- The floor of a toy arm's gripper head. It holds the gripper's syringe, guides its slider and carries the fingers' pivots.
- Datum: x forward from the head's lower shaft, y from the middle.
- Two upright 3 mm cheeks, inner faces at y ±20, have level slots 17.2 × 3.2 mm centred at x 25.5.
- The syringe lies along x, its axis 9.6 mm above the slots' mid-height. The barrel, 14.2 mm across, runs from x −54 to 11. Its flange, an oval 24 mm high, 16.5 mm wide and 1.5 mm thick, is centred at x 10. Elastic bands hold the barrel down. The head's upper shaft, 4.5 mm thick, crosses 0.35 mm above the barrel at x −1.5 and keeps the flange from lifting out when the push tips the barrel.
- Finger pivots: fixed 4.5 mm pins at x 84, y ±8.
- The slider's two 4.5 mm pins at y ±8 travel from x 43.1, fully open, to 66.9, shut. They need 2 mm to spare past shut and a stop at open.
- Loads: 20 N along the syringe, and 50 g held at x 174.
- 20,000 a year.

Everything here sits on or passes through one level plane, so the deck is a single 3 mm plywood plate with all its holes routed in one set-up. That keeps pivots, guide slots and syringe true to each other.

Tabs 17 mm long enter the cheeks. A cross slot 1.8 mm wide takes the lower part of the flange, so the wood bears the 20 N and the bands only hold the barrel down. Behind the cheeks' tabs the plate narrows to a 17 mm tail, little wider than the barrel, so that a band can wrap both.

Two slots 4.9 mm wide guide the slider's pins. Their rear ends stop the opening; their front ends lie 2 mm past the shut place, so the push goes into the grip and not into the deck. The pivot holes are 4.6 mm, for glued pins.

The tail is stressed most. The syringe's 20 N acts 9.6 mm above the plate's middle, and the barrel passes that 192 N·mm into the tail. On 17 × 3 mm of wood it gives 7.5 N/mm². Three-ply birch breaks at some 65 N/mm² along its face grain, but at some 10 across it, which a push of 27 N would reach. So the face grain runs along x, where the tail would bear more than eight times the 20 N, and every deck is laid that way on the sheet for routing.

The part in build123d (millimetres):

```python
"""Deck."""

from math import sqrt
from build123d import *

PLY = 3  # face grain along x, for the tail's sake; routed, as the shop has no die for plywood
DOWEL_D = 4.5
LEAD_IN = 0.5
FIXED_HOLE, RUNNING_HOLE = 4.6, 4.9
SIDE_PLAY = 0.3  # between cut faces
RELIEF_R, RELIEF_OFFSET = 0.8, 0.7  # the router's relief in each inside corner
FLANGE_T = 1.5
CHEEK_Y = 20  # inner faces of the head's cheeks
DECK_TAIL_W = 17
DECK_HALF = [(91, 16, 8), (62, CHEEK_Y, 30), (3, CHEEK_Y, 1), (3, DECK_TAIL_W / 2, 2), (-53, DECK_TAIL_W / 2, 2)]  # nose to tail: x, y and radius
DECK_TAB_X, DECK_TAB_L = 25.5, 17
FLANGE_X, FLANGE_SLOT_L = 10, 15
PIN_Y = 8
OVERTRAVEL = 2  # of the deck's slots past the shut fingers: the pins' play is taken up, and the push goes into the pads
FINGER_X = 84
ELBOW = Vector(10, 26)
FINGER_LINK_L = 39
FINGER_ENDS = (45, -7.3)


def turned(point, angle):
    return point.rotate(Axis.Z, angle)


def slider_x(finger_angle):
    """Where the slider's pins stand along the head at this opening of the fingers."""
    elbow = turned(ELBOW, finger_angle)
    return FINGER_X + elbow.X - sqrt(FINGER_LINK_L**2 - elbow.Y**2)


def contour(*corners):
    """A face within straight edges; a corner is (x, y), or (x, y, radius) if it is rounded."""
    with BuildSketch(mode=Mode.PRIVATE) as sketch:
        with BuildLine():
            FilletPolyline([c[:2] for c in corners], radius=[c[2] if len(c) > 2 else 0 for c in corners], close=True)
        make_face()
    return sketch.sketch.face() if sketch.sketch.face().normal_at().Z > 0 else -sketch.sketch.face()


def both_sides(*corners):
    """The corners, then their mirror images across x, in order round the outline."""
    return [*corners, *[(c[0], -c[1], *c[2:]) for c in reversed(corners) if c[1]]]


def holes(diameter, *places):
    with Locations(*places):
        Hole(diameter / 2)


def ease_corners(sheet, profile):
    """Gives each square outside corner of a sheet a lead-in, and each inside one a relief, so that tabs enter and seat."""
    face, outside, reliefs = profile.sketch.face(), [], []
    for corner in map(Vector, face.vertices()):
        ways = [e.tangent_at(end) * (1 - 2 * end) for e in face.edges() for end in (0, 1) if (e @ end - corner).length < 1e-4]
        if abs(ways[0].dot(ways[1])) < 0.5:
            centre = corner + (ways[0] + ways[1]).normalized() * RELIEF_OFFSET
            if face.is_inside(centre):
                outside.append(sheet.edges().filter_by(Axis.Z).sort_by_distance(corner)[0])
            else:
                reliefs.append(centre)
    if outside:
        chamfer(outside, LEAD_IN)
    if reliefs:
        holes(2 * RELIEF_R, *reliefs)


rear, front = slider_x(FINGER_ENDS[0]), slider_x(FINGER_ENDS[1]) + OVERTRAVEL
with BuildPart() as deck:
    with BuildSketch() as profile:
        add(contour(*both_sides(*DECK_HALF)))
        with Locations((DECK_TAB_X, 0)):
            Rectangle(DECK_TAB_L, 2 * (CHEEK_Y + PLY))
        with Locations((FLANGE_X, 0)):
            SlotOverall(FLANGE_SLOT_L, FLANGE_T + SIDE_PLAY, rotation=90, mode=Mode.SUBTRACT)  # takes the barrel's flange
        with Locations(*[((rear + front) / 2, side * PIN_Y) for side in (1, -1)]):  # the slots guide the slider, and stop it when the fingers are open
            SlotCenterToCenter(front - rear - (RUNNING_HOLE - DOWEL_D), RUNNING_HOLE, mode=Mode.SUBTRACT)
    extrude(amount=PLY)
    holes(FIXED_HOLE, (FINGER_X, PIN_Y), (FINGER_X, -PIN_Y))
    ease_corners(deck, profile)

result = deck.part
```
